This is the fixed half of a rotary oil valve in a knee damper. Heights are from the seat at its foot.

The damper's bore is Ø11, then Ø11.5 from 3.6 and Ø12 from 11.2, up to the deck at 35, where a plate holds the part down. In flexion, oil arrives at 13.5 with up to 280 bar and leaves through the open foot. In extension it enters by the foot and leaves at 6.0.

Inside turns a Ø7 rotor, up to 16.5, with a Ø6 neck from there to 18.0, under a 0.5 mm thrust washer. Its Ø3 stem goes on upward through a 3 × 1 O-ring. Above are a torsion spring, Ø8.8 outside, with a 0.6 mm wire leg pointing down 4.1 right of the axis and 1.2 behind it, and a Ø10 coupling disc. The coupling's M2 screws, at 22.9 and 31.5, are tightened from the rear. A Ø2 stop pin, 4.9 behind the axis, reaches down to 32.6.

The rotor has 0.006 to 0.008 play and must never jam. 300 a year.

Everything hangs on a bore that stays round and free at 280 bar. I use stainless 420: turned, hardened, ground, then lapped with its rotor.

The outside has three lands, Ø10.96, 11.46 and 11.96, each with an O-ring groove. Each ring enters its own step and never scrapes past a port. Each oil level has a ring channel and two opposite ports, Ø2.5 for extension and Ø1.8 for flexion, so the rotor gets no side push.

The flexion channel is only 2 mm wide, with a Ø10.4 root that leaves 1.7 mm of wall. I estimate that the oil closes the bore by 0.0055 mm there, under the smallest play; this is to be tested.

Above the stem seal the part opens into a Ø10.4 cup for spring and coupling, with a 0.7 mm hole for the spring's leg. One slot, 2.05 wide, takes the stop pin and lets the key reach both screws.

The model, in CadQuery:

```python
"""Valve sleeve, upright on its own axis. Its foot lies at z = 22, so heights from the seat are z - 22; the rear is -y."""

import cadquery as cq

DECK = 57
VALVE_LANDS = [(11, 22), (11.5, 25.6), (12, 33.2)]
EXTENSION_Z = 28
FLEXION_Z = 35.5
REAMER_ROOM = 0.5
VALVE_BORE = 7
SLEEVE_PLAY = 0.04
FLEXION_PORT, EXTENSION_PORT = (FLEXION_Z, 1.8, 10.4), (EXTENSION_Z, 2.5, 9.2)
RING_CHANNEL_W = (3.15, 2)  # for extension and for flexion
SLEEVE_SEALS = (23.65, 31.25, 38.65)
SLEEVE_GROOVE = (0.8, 1.3)
SLEEVE_FOOT, SLEEVE_GROUND, SLEEVE_ROOF, STEM_SEAT, CUP_D, CUP_FLOOR, CUP_SLOT_W = VALVE_LANDS[0][1], 39.3, 40.5, (4.65, 1.3), 10.4, 42.7, 2.05
STEM_D = 2.98
HUB_SCREW_Z = (44.9, 53.5)
RETURN_R = 4.1
RETURN_BEND = 1.2
RETURN_TIPS = (41.2, 56.1)
LEG_HOLE_D = 0.7


def rod(d, low, high, x=0, y=0):
    """An upright cylinder from one height to another."""
    return cq.Workplane("XY", origin=(x, y, low)).circle(d / 2).extrude(high - low)


def sleeve(inner, outer, length, low=0):
    return cq.Workplane("XY", origin=(0, 0, low)).circle(outer / 2).circle(inner / 2).extrude(length)


SLEEVE_D = [d - SLEEVE_PLAY for d, _ in VALVE_LANDS]
SLEEVE_STEPS = [z + 0.8 for _, z in VALVE_LANDS[1:]]
SLEEVE_GROOVES = [(d, z, (bore_d - 2 * SLEEVE_GROOVE[0], SLEEVE_GROOVE[1])) for d, (bore_d, _), z in zip(SLEEVE_D, VALVE_LANDS, SLEEVE_SEALS)]
RING_CHANNELS = [(d, z, (root, w)) for d, (z, _, root), w in zip(SLEEVE_D[1:], (EXTENSION_PORT, FLEXION_PORT), RING_CHANNEL_W)]
SLEEVE_OUTSIDE = [(SLEEVE_D[0] / 2 - REAMER_ROOM, SLEEVE_FOOT), (SLEEVE_D[0] / 2, SLEEVE_FOOT + REAMER_ROOM),
                  *[p for z, small, large in zip(SLEEVE_STEPS, SLEEVE_D, SLEEVE_D[1:]) for p in ((small / 2, z - 0.5), (large / 2, z - 0.25))], (SLEEVE_D[2] / 2, DECK)]
SLEEVE_BORES = [(VALVE_BORE - 0.1, SLEEVE_ROOF), (STEM_SEAT[0], SLEEVE_ROOF + STEM_SEAT[1]), (STEM_D + 0.12, CUP_FLOOR)]  # from below, as (d, z to)
CUP_SLOT_FOOT = HUB_SCREW_Z[0] - CUP_SLOT_W / 2


def cup_slot():
    """Takes the stop pin, and lets the key in to the coupling's screws."""
    return (
        cq.Workplane("XZ", origin=(0, 0, DECK))
        .slot2D(2 * (DECK - CUP_SLOT_FOOT), CUP_SLOT_W, 90)
        .extrude(CUP_D)
    )


liner = (
    cq.Workplane("XZ")
    .polyline([(0, SLEEVE_FOOT), *SLEEVE_OUTSIDE, (0, DECK)])
    .close()
    .revolve(360, (0, 0, 0), (0, 1, 0))
)
for d, z, (root, w) in SLEEVE_GROOVES + RING_CHANNELS:
    liner = liner.cut(sleeve(root, d + 1, w, z - w / 2))

liner = liner.cut(rod(VALVE_BORE, SLEEVE_FOOT, SLEEVE_GROUND))
liner = liner.faces("<Z").edges(cq.selectors.RadiusNthSelector(0)).chamfer(0.3)
for d, z in SLEEVE_BORES:
    liner = liner.cut(rod(d, SLEEVE_FOOT, z))

liner = liner.cut(rod(CUP_D, CUP_FLOOR, DECK))
liner = liner.cut(rod(LEG_HOLE_D, RETURN_TIPS[0] - 0.2, CUP_FLOOR, RETURN_R, -RETURN_BEND))
for z, d, _ in (FLEXION_PORT, EXTENSION_PORT):
    liner = liner.cut(cq.Workplane("YZ", origin=(0, 0, z)).circle(d / 2).extrude(CUP_D, both=True))
liner = liner.cut(cup_slot())

result = liner
```
